- Closes a 50 mm inspection window in the end of a belt case. Fitters open it to look at the belt.
- The end face is flat, 116 mm by 200 mm, with the window in its middle.
- Four M6 threads, 11 mm deep, lie 42 mm from the middle along the short side and 55 mm along the long one.
- No load but its own weight, shaken at up to 25 m/s². Indoors, with some belt dust inside.
- The yearly need is 18.

Nothing pushes on this cover, so stiffness enough to lie flat between its screws is all it needs. A 3 mm aluminium sheet gives that, and the laser cuts outline and holes in one pass with no bending.

It measures 112 x 188 mm with 3 mm corner radii, so its edges stay 2 and 6 mm inside those of the case. The four holes are 6.6 mm, for M6 button screws of 12 mm. These have 9 mm left for the thread and stop short of its end.

The model, in CadQuery:

```python
"""Case cover."""

import cadquery as cq


def grid(x, y, x0=0, y0=0):
    """The four corners of a rectangle, x and y either side of its centre."""
    return [(x0 + i * x, y0 + j * y) for i, j in ((-1, -1), (1, -1), (1, 1), (-1, 1))]


CLEAR = {3: 3.4, 5: 5.5, 6: 6.6, 8: 9, 10: 11, 12: 13.5, 20: 22}
COVER = (112, 188, 3)
COVER_SCREWS = grid(42, 55)

result = (
    cq.Workplane("XY")
    .box(*COVER, centered=(True, True, False))
    .edges("|Z")
    .fillet(3)
    .faces(">Z")
    .workplane(origin=(0, 0, COVER[2]))
    .pushPoints(COVER_SCREWS)
    .hole(CLEAR[6])
)
```
